- Drives the swivel of a robot arm from an upright servo motor. Datum: the motor's mounting face, measured along its shaft.
- Motor shaft: 35 mm, shoulder at 7 mm, end at 60 mm, key 10 mm wide that needs 3.3 mm of room above the shaft. An M8 screw and a 45 mm washer hold the pinion on.
- Mating gear: 114 teeth, module 2.5, 20°, from 48 to 68 mm, centre distance 172.5 mm.
- The motor must come out with the pinion on it, through a 78 mm bore.
- Motor peak 71 N m, both ways, up to 3,700 rpm, in grease.
- Backlash about 0.08 mm in the mesh.
- 1,200 needed a year.

Centre distance and mating gear settle the tooth count: 2 x 172.5 / 2.5 - 114 = 24. The tip circle is 65 mm and passes the 78 mm bore. At the keyway's corners 5.5 mm of steel is left under the tooth roots, a little less than one tooth height.

At peak the teeth carry 71 / 0.030 = 2.4 kN. Over 20 mm of shared width that bends them with about 140 MPa, so case-hardened 16MnCr5 has ample reserve and its hard skin resists wear. The blank is turned, hobbed, broached for the key and hardened.

The teeth run from 46 to 68 mm, 2 mm past the mating gear on the motor's side, so the pinion may sit up to 2 mm too deep without losing contact. A 50 mm hub reaches back to the shaft's shoulder. The pinion ends 8 mm beyond the shaft, so the washer clamps it and not the shaft. Each tooth is 0.04 mm thin, half of the backlash.

CAD program (CadQuery, mm):

```python
"""J1 pinion."""

import math
import cadquery as cq

LEAD = 0.5  # lead-in chamfer
BACKLASH = 0.04  # off the thickness of every tooth, so twice that in a mesh

module, teeth, low, high = 2.5, 24, 46, 68
shaft, collar, key, key_room = 35, 7, 10, 3.3

tip_r = module * (teeth + 2) / 2
hub_r = (shaft + 15) / 2
bore_r = shaft / 2


def half_gap(module, teeth, radius):
    """Half the angle between two 20 degree involute teeth at a radius."""
    angle = math.radians(20)
    there = math.acos(min(1, module * teeth / 2 * math.cos(angle) / radius))
    return (math.pi / 2 + BACKLASH / module) / teeth + math.tan(there) - there - math.tan(angle) + angle


# blank, measured from the motor's face
blank = (
    cq.Workplane("XZ")
    .polyline([
        (hub_r - LEAD, collar),
        (hub_r, collar + LEAD),
        (hub_r, low),
        (tip_r - LEAD, low),
        (tip_r, low + LEAD),
        (tip_r, high - LEAD),
        (tip_r - LEAD, high),
        (bore_r + LEAD, high),
        (bore_r, high - LEAD),
        (bore_r, collar + LEAD),
        (bore_r + LEAD, collar),
    ])
    .close()
    .revolve(360, (0, 0, 0), (0, 1, 0))
)

# tooth gaps
pitch_r = module * teeth / 2
radii = [pitch_r + module * k for k in (-1.25, -0.9, -0.5, 0, 0.5, 1.1)]
angles = [half_gap(module, teeth, r) for r in radii]
flank = [(r * math.cos(a), r * math.sin(a)) for r, a in zip(radii, angles)]
flank[0] = (flank[0][0], flank[0][1] - 0.1 * module)  # root fillet
other = [(x, -y) for x, y in flank]

gap = (
    cq.Workplane("XY", origin=(0, 0, low))
    .moveTo(*flank[0])
    .lineTo(*flank[1])
    .spline(flank[2:], includeCurrent=True)
    .lineTo(*other[-1])
    .spline(other[-2:0:-1], includeCurrent=True)
    .lineTo(*other[0])
    .close()
    .extrude(high - low)
    .val()
)
gaps = (
    cq.Workplane("XY")
    .polarArray(0, 180 / teeth, 360, teeth)
    .eachpoint(lambda loc: gap.moved(loc))
)

# A keyway broached through the bore, on its +X side.
keyway = cq.Workplane("XY", origin=(0, 0, collar)).box(
    bore_r + key_room, key, high - collar, centered=(False, True, False)
)

result = blank.cut(gaps).cut(keyway)
```
